At the rear end of a drone's cargo pod a thin-walled box meets a streamlined tail shell, and one piece must join the two and keep the box in shape. Taking the deck's top as z 0, the inside of the box is 299 mm wide at z −1.8 and 269 mm at z −178.6, its 0.6 mm walls end at the joint, and the tail shell has the same inside, but with 6 mm corners, and starts there. The box is two bent sides, with a 0.6 mm radius inside the bends and 20 mm lips turned in at top and bottom. Between the lips, the deck, from which the pod unscrews, and the belly panels lie 0.6 mm further out; a batten 30 mm wide covers the seam of the panels from inside, flush with the lips. The air loads the tail with about 30 N, the pod's cargo stays ahead of the joint by 6 mm, and damp gets in; 100 are needed a year.

Both shells end on the same line, so the former has to reach under each of them. I make it 12 mm thick: 6 mm bonds inside the box and 6 mm inside the tail shell, and the front half just reaches the limit set by the cargo. One outline serves both, because their insides match but for the corners. It is 0.1 mm smaller all round for the adhesive.

The bond runs some 900 mm round the tail shell, but only some 430 mm in the box, along its two sides and their lips. Between the lips the former stands 0.7 mm clear, but only 0.1 mm at the batten; a foam strip, not adhesive, closes the gap to the deck, which must come off. Even 6 mm wide the bond carries 30 N without effort, so stiffness decides, not strength. Plywood gives that stiffness at low weight and glues well. It still needs a varnish against the damp.

The middle does nothing, so a window leaves a rim 17 mm wide. Its inner corners have a 17 mm radius, which keeps the ring stiff where the sides meet. The outer corners are rounded to 6 mm to suit the tail shell; in the box's sharper corners this leaves gaps of 2 to 3 mm, which must be filled with adhesive. It is routed from flat sheet in one setting.

The part in FreeCAD (millimetres):

```python
"""Pod former."""

import math

import FreeCAD as App
import Part
from FreeCAD import Vector

GLUE = 0.1
DECK_T = 1.21
POD_TOP = 150
POD_BOTTOM = 135
POD_DEPTH = 180
POD_T = 0.61
BELLY_T = 0.8
FORMER_T = 12
FORMER_RIM = 17
FORMER_R = 6
POD_FLOOR_Z = BELLY_T + POD_T - POD_DEPTH


def former_outlines():
    inside = POD_T + GLUE
    low, high = POD_FLOOR_Z + GLUE, -DECK_T - inside
    x_low, x_high = POD_BOTTOM - inside, POD_TOP - inside
    outer = [(x_low, low), (x_high, high), (-x_high, high), (-x_low, low)]

    # the window's sides run parallel to the outer ones, FORMER_RIM further in
    slope = (x_high - x_low) / (high - low)
    rim_x = FORMER_RIM * math.hypot(1, slope)
    w_low = x_low + slope * FORMER_RIM - rim_x
    w_high = x_high - slope * FORMER_RIM - rim_x
    window = [(w_low, low + FORMER_RIM), (w_high, high - FORMER_RIM),
              (-w_high, high - FORMER_RIM), (-w_low, low + FORMER_RIM)]
    return outer, window


def rounded_prism(outline, radius):
    points = [Vector(x, -FORMER_T / 2, z) for x, z in outline]
    face = Part.Face(Part.makePolygon(points + points[:1]))
    prism = face.extrude(Vector(0, FORMER_T, 0))
    corners = [e for e in prism.Edges if e.BoundBox.YLength > FORMER_T / 2]
    return prism.makeFillet(radius, corners)


outer, window = former_outlines()
former = rounded_prism(outer, FORMER_R).cut(rounded_prism(window, FORMER_RIM))

result = former
Part.show(result)
```
